A racing robot carries battery packs in windows in its chest and back. At a roadside stop the crew change them by hand, perhaps in gloves. Two of these parts hold each pack in, one above and one below.

Distances are from the pack's centre line, outward:
- The pack's body, which stands proud of the panel, ends at 117 mm. A step, flush with the panel, runs on to 125 mm. The pack is 178 mm wide.
- The panel's window ends at 125.3 mm.
- The panel has two M4 nuts at 132.5 mm, 150 mm apart, for knurled thumb screws.
- Below the lower part, screw heads on the panel begin at 147.2 mm.

Foam behind the pack pushes it outward. The pack weighs 2.7 kg; allow 5 g from running, about 66 N on each part. Rain and dust. No loose small pieces beyond the screws, and no sharp edges. 400 a year.

The simplest holder is a straight bar that laps over the pack's step and is screwed to the panel. Step and panel are flush, so its back can be flat.

The bar is 28 mm high, from 118.5 to 146.5 mm. It covers 6.5 mm of the 8 mm step and clears the pack's body by 1.5 mm. At 196 mm long it spans the whole pack. Two plain 4.5 mm holes take the thumb screws. They sit on the bar's middle line, 132.5 mm out like the nuts.

That makes the bar hold either way up. A bar 22 mm high can cover 7.5 mm of the step, but only with its holes 4 mm outside its middle. Put on upside down, such a bar still fits the nuts, but it then starts at 125.5 mm, misses the step by 0.5 mm and holds nothing. At 28 mm high, the bar stays 0.7 mm clear of the screw heads below the lower one.

It is 7 mm thick. Under 66 N over a 150 mm span the bending stress is about 5.4 MPa, so strength is no issue and 6061 is enough.

It is milled from flat bar, which needs no tools of its own. The corners are rounded to 4 mm and the outer edges chamfered 1.5 mm, for the hands that pull it off. The back edges and the rims of the holes are chamfered 0.3 mm, so that no edge is left sharp.

The model, in CadQuery:

```python
"""Pack rail. Laps over a pack's ledge; two thumb screws hold it, and with both rails off the pack draws out.
The origin is the middle of the rail's back, 132.5 mm from the pack's centre line; Y points away from that line, Z out of the panel."""

import cadquery as cq

CLEARANCE = {2: 2.4, 3: 3.4, 4: 4.5, 5: 5.5, 6: 6.6}
RAIL = (7, 196, 28)
RAIL_HOLES = 150
EDGE_BREAK = 0.3

RAIL_SCREWS = [(way * RAIL_HOLES / 2, 0) for way in (1, -1)]  # on the middle line, so that the rail holds either way up

rail = (
    cq.Workplane("XY")
    .box(RAIL[1], RAIL[2], RAIL[0], centered=(True, True, False))
    .edges("|Z")
    .fillet(4)
    .faces(">Z")
    .edges()
    .chamfer(1.5)
    .faces("<Z")
    .edges()
    .chamfer(EDGE_BREAK)
    .faces(">Z")
    .workplane(origin=(0, 0, 0))
    .pushPoints(RAIL_SCREWS)
    .hole(CLEARANCE[4])
)
rims = rail.edges("%CIRCLE").filter(lambda e: abs(e.Center().x) < RAIL_HOLES / 2 + 5)  # not the corners

result = rims.chamfer(EDGE_BREAK)
```
